- Closes a bay at the rear of a machine frame: 415 wide between posts, 700 high between sill and top rail. 40 a year.
- Datum: the bay's lower corner at the post nearer the machine's middle; x across, z up.
- Held by M6 screws at x 85 and 245, 18 in from the frame's outer face: down through 9 holes in the sill into loose nuts, which leaves room for the weld's scatter, and up into threaded inserts in the rail. The inserts' heads stand 1.5 below the rail.
- Stop strips line both posts, 10 in from the outer face. They end 8 short of sill and rail.
- A 28 pipe passes out at x 66, z 140. Its end flange, 40 across, is already in place when the panel goes on from behind.
- The frame is welded; allow for scatter.
- It must come off with hand tools and not drum.

Sheet of 1.2 is enough for a cover once all four edges are folded, and the folds also carry the screws. Top and bottom lips are 27 deep, which puts the 6.6 holes 18 from the face with 5.7 of sheet beyond. The side lips are only 9, so they stop 1 short of the strips on the posts.

The panel is 411 wide, 2 clear of each post. Its height is 695.5: the bay's 700, less 1.5 for the inserts' heads and 3 of room to slide it in. Shims fill that room at the top screws.

A 44 hole lets the pipe's 40 flange through with 2 all round. There is also a spare 12 hole.

The blank is laser cut from DC01, folded on four sides and powder coated. No welding is needed, as the corners stay open behind the face.

The part in CadQuery (millimetres):

```python
"""Narrow rear panel.

The origin is the middle of its outer face; x runs across, y up and z into the machine.
Screws and holes are listed by their places in the whole machine, where the bay's lower corner lies at x 1045, z 160.
"""

import math

import cadquery as cq

X, Y, Z = cq.Vector(1, 0, 0), cq.Vector(0, 1, 0), cq.Vector(0, 0, 1)
WIDTH = 1500
SILL_Z = 100
POST_H = 700
TUBE = 40
SILL_H = 60
DECK_Z = SILL_Z + SILL_H
REAR_POST_X = 1005
PANEL_T, PANEL_LIP, PANEL_SIDE_LIP, PANEL_GAP, PANEL_SCREW_IN = 1.2, 27, 9, 2, 18
RIVETS = {4: (6, 9, 1, 8.5, 4.5), 6: (9, 13, 1.5, 12, 6.5)}  # rivet nuts: hole, head, its height, length as set, thread
RIVET_HEAD = RIVETS[6][2]
PANEL_PLAY = 3
PANEL_H = POST_H - RIVET_HEAD - PANEL_PLAY
REAR_SCREWS = (250, 800, 1130, 1290)
REAR_BAYS = ((TUBE, REAR_POST_X), (REAR_POST_X + TUBE, WIDTH - TUBE))
SPARE_HOLE = (1280, 397)
WEB = 3.9
PUMP_X = 948
LEG_H = 76
PUMP_Z = DECK_Z + LEG_H
OUTLET_Z = 64
SIDE_FACE = 109
LEG = 50
FORE_Z = PUMP_Z + OUTLET_Z
HEADER_X = PUMP_X + SIDE_FACE + WEB + LEG


def pan(wide, deep, t, lips):
    """Sheet on z = 0 with lips bent up at -y, +x, +y and -x (0: none); the inside radius is one thickness."""
    front, right, rear, left = (2 * t * bool(h) for h in lips)
    xs, ys = (left - wide / 2, wide / 2 - right), (front - deep / 2, deep / 2 - rear)
    roots = [(sum(xs) / 2, ys[0], 0), (xs[1], sum(ys) / 2, 0), (sum(xs) / 2, ys[1], 0), (xs[0], sum(ys) / 2, 0)]
    s = math.sqrt(0.5)
    piece = cq.Workplane("XY").box(xs[1] - xs[0], ys[1] - ys[0], t, centered=False).translate((xs[0], ys[0], 0))
    for h, root, out, run in zip(lips, roots, (-Y, X, Y, -X), (xs, ys, xs, ys)):
        if h:
            lip = (
                cq.Workplane(cq.Plane(origin=root, xDir=out, normal=out.cross(Z)))
                .moveTo(0, 0)
                .threePointArc((2 * t * s, 2 * t * (1 - s)), (2 * t, 2 * t))
                .lineTo(2 * t, h)
                .lineTo(t, h)
                .lineTo(t, 2 * t)
                .threePointArc((t * s, t * (2 - s)), (0, t))
                .close()
                .extrude((run[1] - run[0]) / 2, both=True)
            )
            piece = piece.union(lip)
    return piece


bay = REAR_BAYS[1]
screws = REAR_SCREWS[2:]
holes = [(HEADER_X, FORE_Z, 44), (*SPARE_HOLE, 12)]

middle, mid_z = sum(bay) / 2, DECK_Z + PANEL_H / 2
panel = pan(bay[1] - bay[0] - 2 * PANEL_GAP, PANEL_H, PANEL_T, [PANEL_LIP, PANEL_SIDE_LIP] * 2)
panel = panel.cut(
    cq.Workplane("XZ")
    .pushPoints([(x - middle, PANEL_SCREW_IN) for x in screws])
    .circle(6.6 / 2)
    .extrude(PANEL_H / 2, both=True)
)
for x, z, d in holes:
    panel = panel.cut(cq.Workplane("XY").center(x - middle, z - mid_z).circle(d / 2).extrude(PANEL_T))

result = panel
```
